A pedal robot's accelerator arm is driven by a gearhead through a crank and rod. The crank also takes the spring that closes the throttle when current fails. Thirty are needed a year, for dry indoor use.

Datum: the gearhead's axis, x rearward, y up, seen from the gearhead's side, so that its shaft points away.

- Shaft: 16 mm, with a 5 mm key 18 mm long. It ends 21.8 mm beyond a 20 mm collar, and has an M6 thread in its end.
- Rod pin: 10 mm, at radius 32. At rest it stands 43° below the x axis, then turns 84° upward. The rod's near face is 23.2 mm from the collar.
- Spring: its fixed pin is at (136, -146). It pulls 3.4 N for each millimetre by which the distance between pin centres exceeds 146 mm.
- The spring must give at least 2 N m toward rest throughout.
- Drive torque: up to 27 N m. Rod force: 0.8 kN.

The spring can't share the rod's pin: at rest its line would pass 2.6 mm from the shaft's axis and give almost no torque. I give it a second pin at the same radius, 75° ahead. Its arm is then 32 mm at rest and 8 mm at full stroke, where the spring pulls 287 N, so 2.3 N m remain.

C45 steel suits the key: 27 N m at 8 mm radius is 3.4 kN on 18 by 2 mm, or 94 MPa. The piece is milled and its keyway broached. The hub is 30 mm across and 22 mm long, 0.2 mm longer than the shaft beyond the collar, so an end screw can clamp it there. Over the last 12 mm it widens into one web round both pin bosses, flush with the hub's end and 1.2 mm from the rod. Both 10 mm bores take pressed studs, with 3.5 mm of wall.

CAD program (CadQuery, mm):

```python
"""Accelerator crank. It stands on the shaft's collar at z = 0, with x through the rod's pin and z toward the shaft's end.

Seen from that end the stroke turns clockwise, so the spring's pin, 75° ahead, lies at -75°.
"""

import math
import cadquery as cq

LEAD_IN = 0.4
AXLE_D = 10
COLLAR_L = 14
OUTPUT_D = 16
OUTPUT_L = 36
KEY_W = 5
KEYWAY_TOP = 10.3
HANGER_T = 12
CRANK_R = 32
CRANK_HUB_R = 15
BIG_EYE_R = 8.5
THROTTLE_LEAD = 75


def polar(length, angle, start=(0, 0)):
    return (start[0] + length * math.cos(math.radians(angle)), start[1] + length * math.sin(math.radians(angle)))


def heading(a, b):
    return math.degrees(math.atan2(b[1] - a[1], b[0] - a[0]))


def belt(plane, *circles):
    """What a belt encloses that runs anticlockwise round circles (x, y, radius)."""
    normals = [heading(a, b) - math.degrees(math.acos((a[2] - b[2]) / math.dist(a[:2], b[:2]))) for a, b in zip(circles, circles[1:] + circles[:1])]
    arcs = []
    for (x, y, radius), arrive, leave in zip(circles, normals[-1:] + normals[:-1], normals):
        wrap = (leave - arrive) % 360
        arcs.append([polar(radius, arrive + wrap * part, (x, y)) for part in (0, 0.5, 1)])
    start, middle, end = arcs[0]
    wire = plane.moveTo(*start).threePointArc(middle, end)
    for start, middle, end in arcs[1:]:
        wire = wire.lineTo(*start).threePointArc(middle, end)
    return wire.close()


def crank(*angles):
    """The eccentric on a gearhead's shaft, with an arm for a stud at each angle; its hub stops on the shaft's collar."""
    length, eyes = OUTPUT_L - COLLAR_L, [polar(CRANK_R, angle) for angle in angles]
    arms = belt(
        cq.Workplane("XY").workplane(offset=length - HANGER_T),
        (0, 0, CRANK_HUB_R),
        *((*eye, BIG_EYE_R) for eye in eyes),
    ).extrude(HANGER_T)
    keyway = cq.Workplane("XY").box(KEYWAY_TOP, KEY_W, length, centered=(False, True, False))  # DIN 6885 keyway
    return (
        cq.Workplane("XY")
        .circle(CRANK_HUB_R)
        .extrude(length)
        .union(arms)
        .faces(">Z")
        .workplane(origin=(0, 0, length))
        .hole(OUTPUT_D)
        .faces(">Z")
        .workplane(origin=(0, 0, length))
        .pushPoints(eyes)
        .hole(AXLE_D)
        # a lead-in at each open end of the H7 seats
        .edges("%CIRCLE")
        .edges(cq.selectors.RadiusNthSelector(0))
        .chamfer(LEAD_IN)
        .edges("%CIRCLE")
        .filter(lambda e: abs(e.radius() - OUTPUT_D / 2) < 1e-3)
        .chamfer(LEAD_IN)
        .cut(keyway)
    )


result = crank(-THROTTLE_LEAD, 0)
```
